Behind the tinted window of a desk robot lies an OLED display. Dust must not creep in between them, and the display's glass must never press on anything hard.

- In front: the flat back of the window pane, 25 x 14 mm with R2 corners.
- Behind: the display's glass, 24.7 mm wide, 1.0 mm away, give or take 0.15 mm.
- The lit area, 21.7 x 10.9 mm, is centred on the pane. Its middle, 17 x 9 mm, is what shows, and must stay clear.
- A fingertip may push the pane inward with 30 N.
- It goes in together with the pane and must not slip while the display is brought up.
- Indoors, 10 to 35 °C; 300 a year.

The gap varies by 0.15 mm either way, so the part has to be soft and thicker than the gap. I use black self-adhesive polyurethane foam of about 320 kg/m³, 1.5 mm thick. At the nominal gap it is squeezed by a third, and at the extremes by 23 to 43%, so it keeps touching both sides and stays well short of solid.

A fingertip's 30 N, if all of it reaches the foam, is 0.29 MPa on the frame's 105 mm². That squeezes the foam much further, and bows the 1 mm acrylic pane by about 0.3 mm in the middle. Foam of this density still keeps pane and glass apart: even pressed solid it is 1.5 x 320 / 1200 = 0.4 mm thick. A light packing foam could let them touch.

It is a frame with the pane's own outline, so it can be lined up by its edges and stuck to the pane before assembly. The opening is 22 x 11 mm, just larger than the lit area, which leaves a web 1.5 mm wide all round. Black keeps stray light from the display out of the edge.

Laser cutting on the liner needs no die, and the liner holds the thin frame flat until it is used. The foam must not be swapped for PVC or neoprene, which give off hydrogen chloride under the laser. Polyurethane's fumes are harmful too, so the cutter needs extraction.

CAD program (CadQuery, mm):

```python
"""Gasket. Self-adhesive black foam, at its free thickness."""

import cadquery as cq

PANE_W = 25
PANE_H = 14
PANE_R = 2
GASKET_T = 1.5
GASKET_WEB = 1.5


def round_pane(margin):
    """Width, height and corner radius of an outline that stands off the pane by margin."""
    return PANE_W + 2 * margin, PANE_H + 2 * margin, PANE_R + margin


def rounded_plate(width, height, radius, thickness):
    """Plate on the XY plane with rounded upright corners."""
    return (
        cq.Workplane("XY")
        .rect(width, height)
        .extrude(thickness)
        .edges("|Z")
        .fillet(radius)
    )


thickness = GASKET_T
opening = round_pane(-GASKET_WEB)

sheet = rounded_plate(PANE_W, PANE_H, PANE_R, thickness).cut(
    rounded_plate(*opening, thickness)
)

result = sheet
```
